Inside a motorised conveyor pulley, heat has to cross from a stationary motor casing to the turning shell, and this part helps by driving oil from the bath against the casing. It sits at mid-length on the 302 mm bore of the S235 shell, which turns at 95 rpm in either direction through mineral oil 115 mm deep; measured from the axis and from mid-length, the casing has a radius of 96 mm, its lugs reach a radius of up to 116 mm from 96 mm outward on both sides, and the shell's ends are bored for their shields from 247 mm outward after the vanes are in. Each pulley has two, opposite each other, which makes 3,000 a year.

The speed settles the shape. At the bore the acceleration is 9.98² x 0.151 = 15 m/s², or 1.5 g, so a scoop would hold its oil at the top instead of pouring it. A plain upright blade ploughs the bath instead, and does so in both directions.

It is cut by laser from 3 mm S235, which welds to the shell, and bent once into an angle. The blade stands 25 mm high. The flat of the foot is 16 mm wide and rests on the curved bore along both its edges, so it doesn't rock while it is welded.

Oil drag is small: at 1.4 m/s, 0.5 x 880 x 1.4² x 2 x 0.006 m² is about 10 N, which bends the blade's root by well under 1 MPa. At 240 mm long it ends far short of the bored seats. Its ends slope down to 9 mm over the last 30 mm, which leaves about 12 mm to the casing's lugs.

The model, in CadQuery:

```python
"""Oil vane. An angle that ploughs the bath and throws it against the casing; its foot lies on z = 0."""

import cadquery as cq

vane_length = 240
vane_height = 25
vane_foot = 16
vane_slope = 30
vane_end = 9
vane_thickness, vane_bend, vane_corner = 3, 3, 20

end, toe, back = vane_length / 2, -vane_foot / 2, vane_foot / 2 + vane_bend + vane_thickness
front, crest = back - vane_thickness, end - vane_slope

side = (
    cq.Workplane("XZ")
    .polyline([(-end, 0), (end, 0), (end, vane_end), (crest, vane_height), (-crest, vane_height), (-end, vane_end)])
    .close()
    .extrude(back, both=True)
    .edges("|Y").edges(">Z")
    .fillet(vane_corner)
)

vane = (
    cq.Workplane("YZ")
    .polyline([(toe, 0), (back, 0), (back, vane_height), (front, vane_height), (front, vane_thickness), (toe, vane_thickness)])
    .close()
    .extrude(end, both=True)
    .edges("|X").edges(">Y and <Z")
    .fillet(vane_bend + vane_thickness)
    .edges("|X").edges(cq.selectors.NearestToPointSelector((0, front, vane_thickness)))
    .fillet(vane_bend)
    .intersect(side)
)

result = vane
```
